- Keeps the housing of an ankle drive from turning, by tying its lug to a frame tube.
- Datum: the ankle axis, level with the tube's centre. The tube is 18 mm, stainless, and runs square to that axis.
- The lug's end face is 54 mm behind the axis. It is 14 mm high and 26 mm wide, centred 50 mm outboard of the tube's centre and 13 mm below it, with two M5 threads 14 mm apart across its width.
- A control box begins 59.5 mm behind the axis. It goes on last, from below, and its front wall has a notch for the heads of the lug's screws, 27 mm wide and open at the top.
- The drive's motor housing runs back above the lug and reaches down to 1.5 mm below the axis. The drive's cable passes under the lug and reaches up to 24 mm below the axis.
- The drive must be free to settle sideways by half a millimetre before it is fixed.
- Peak load: 407 N up or down at the lug, and 22 N m that twist the lug in the plane of its end face.
- 400 a year.

The force runs up and down, so I stand a plate on edge: 8 mm of 304, 21.5 mm high, laser-cut with a saddle for the tube and welded to it. At the tube's side the lever is 41 mm, and even if force and twist add up, (407 x 41 + 22,000) / 616 mm³ gives 63 MPa.

The weld is stressed higher. It is a 3 mm fillet, 2.1 mm in the throat, along the saddle on both faces, 24 mm on each; the box's rounded corner clears the one behind. About their common centre the two beads have a polar section modulus of 398 mm³, so (407 x 50 + 22,000) / 398 gives 106 MPa, and the force itself adds 4. Annealed 304 yields in shear at about 120.

Two screws alone would leave the twist to friction. I mill a groove 3 mm deep and 14.05 mm wide, and the lug slides into it from the open outer end. Its flanks take the 22 N m along 26 mm: 6 x 22,000 / (3 x 26²) = 65 MPa. The 5 mm behind the groove ends 0.5 mm short of the box.

Welding would pull the groove out of line, so groove and holes are cut afterwards, and the ankle pivots are then set from them. The holes are 6 mm for M5 screws, which gives the drive its sideways freedom.

The part in CadQuery (millimetres):

```python
"""Torque arm. The origin is on the ankle axis in the middle of the frame, with x forward, y to the left and z up; the tube's centre is at y = -136."""

import cadquery as cq

DRIVE_A_Y = -186
TUBE_Y = 136
TUBE_D = 18
TORQUE_ARM_T = 8
TORQUE_ARM_TOP = -2
TORQUE_ARM_BOTTOM = -23.5
LUG_SEAT = 3  # depth of the torque arm's groove
LUG_X, LUG_Y, LUG_W, LUG_H, LUG_HOLES = 54, -13, 14, 26, (-7, 7)

RUN = 0.05

TORQUE_ARM_BACK = LUG_X + TORQUE_ARM_T - LUG_SEAT
BORE_D = 6  # wide, so that the drive can settle sideways


def torque_arm_blank():
    """It takes the drive's lug to the tube on edge: at the peak, force and twist together are 63 MPa in the arm and 110 in its two welds, 3 mm fillets."""
    tip, root = DRIVE_A_Y - LUG_H / 2 - 2, -TUBE_Y + TUBE_D / 2 + 2
    corners = [
        (tip, TORQUE_ARM_BOTTOM, 2),
        (-TUBE_Y, TORQUE_ARM_BOTTOM, 10),
        (root, -TUBE_D / 2, 5),
        (root, TORQUE_ARM_TOP, 0),
        (tip, TORQUE_ARM_TOP, 2),
    ]
    plane = cq.Workplane("YZ", origin=(-TORQUE_ARM_BACK, 0, 0))
    blank = plane.polyline([(y, z) for y, z, _ in corners]).close().extrude(TORQUE_ARM_T)
    for y, z, radius in corners:
        if radius:
            middle = (-TORQUE_ARM_BACK + TORQUE_ARM_T / 2, y, z)
            blank = blank.edges(cq.selectors.NearestToPointSelector(middle)).fillet(radius)
    tube = plane.center(-TUBE_Y, 0).circle(TUBE_D / 2 + 0.05).extrude(TORQUE_ARM_T)
    return blank.cut(tube)


def lug_groove():
    """The lug slides into it from outside. Its flanks take the 22 N m that twist the lug, at 65 MPa; the screws only draw it in."""
    return (
        cq.Workplane("YZ", origin=(-LUG_X, DRIVE_A_Y - 2, LUG_Y))
        .rect(LUG_H + 16, LUG_W + RUN)
        .extrude(LUG_SEAT)
        .edges("|X")
        .fillet(5.2)
    )


bores = (
    cq.Workplane("YZ", origin=(-TORQUE_ARM_BACK, DRIVE_A_Y, LUG_Y))
    .pushPoints([(y, 0) for y in LUG_HOLES])
    .circle(BORE_D / 2)
    .extrude(TORQUE_ARM_T)
)

result = torque_arm_blank().cut(lug_groove()).cut(bores)
```
